Please design the driven axle of a self-propelled picking cart. Measure everything along the axle from the cart's middle.

- Two wheels with 20 mm bores, 76 mm wide, are centred at ±300. Their aluminium hubs have 6 mm keyways. Each is held on by a 4 mm washer and an M8 × 20 screw into the axle's end.
- Two bearing units with 25 mm bores have their ball rows at ±153.5.
- A steel chain sprocket, bore 25 with an 8 mm keyway, fills −118.6 to −97.

The chain brings 45 N m, 68 at peak, and one wheel may have to take all of it. Each wheel carries up to 600 N. The air is humid. We need ten a year.

The wheels overhang their bearings by 146.5 mm, so 600 × 146.5 = 88 N m bends the axle from ball row to ball row. At the sprocket's keyway, the weakest place, that is 88,000 / 1,250 = 70 MPa, easy for C45 even with the chain's pull on top. The body therefore stays at the size of bright bar, and only the ends are turned.

Each journal is 19.96 mm and starts at a shoulder at ±262, which locates the wheel. The axle ends at ±337.5, 0.5 mm inside the wheel's outer face, so the washer clamps the wheel and not the axle. The M8 threads are 18 mm deep for 15.5 mm of screw.

The wheel keyways are 63 mm long because the hubs are aluminium. At 68 N m the key pushes with 6,800 N on 57 × 2.5 mm of hub, or 48 MPa. The sprocket is steel, so a 20 mm keyway does there. All three keyways face the same way and are milled in one setting. Zinc plating protects the steel from the damp.

The model, in CadQuery:

```python
"""Drive axle."""

import cadquery as cq

FIT = 0.04
GAUGE = 600
RAIL_WHEEL_W = 76
DRIVE_AXLE_D = 25
JOURNAL = 20
CHAIN_X = -116
PITCH = {2: 0.4, 2.5: 0.45, 3: 0.5, 4: 0.7, 5: 0.8, 6: 1, 8: 1.25, 10: 1.5}
TAP_DRILL = {2: 1.6, 2.5: 2.05, 3: 2.5, 4: 3.3, 5: 4.2, 6: 5, 8: 6.8, 10: 8.5}


def tapped(body, face, d, grip):
    """A blind tapped hole for a screw that goes in by grip."""
    thread = round(grip + 1.6 * PITCH[d], 1)
    depth = round(thread + 2 * PITCH[d], 1)
    return body.faces(face).workplane().cboreHole(TAP_DRILL[d], d, thread, depth)


DRIVE_SHOULDER, DRIVE_END = (GAUGE - RAIL_WHEEL_W) / 2, (GAUGE + RAIL_WHEEL_W) / 2 - 0.5
KEYS = {"Wheel key": (6, 6, 63, 3.5), "Sprocket key": (8, 7, 20, 4)}  # DIN 6885 A: width, height, length, depth in the shaft
KEYWAYS = [("Wheel key", -GAUGE / 2, JOURNAL), ("Wheel key", GAUGE / 2, JOURNAL), ("Sprocket key", CHAIN_X + 8, DRIVE_AXLE_D)]

journals = cq.Workplane("XY").circle((JOURNAL - FIT) / 2).extrude(DRIVE_END, both=True).faces("|Z").edges().chamfer(1)
axle = (
    cq.Workplane("XY")
    .circle(DRIVE_AXLE_D / 2)
    .extrude(DRIVE_SHOULDER, both=True)
    .faces("|Z")
    .edges()
    .chamfer(0.5)
    .union(journals)
)

for end in ("<Z", ">Z"):
    axle = tapped(axle, end, 8, 16)

for key, z, d in KEYWAYS:
    width, _, length, depth = KEYS[key]
    keyway = (
        cq.Workplane("YZ")
        .workplane(offset=d / 2 - depth)
        .center(0, z)
        .slot2D(length, width, 90)
        .extrude(depth + 1)
    )
    axle = axle.cut(keyway)

result = axle
```
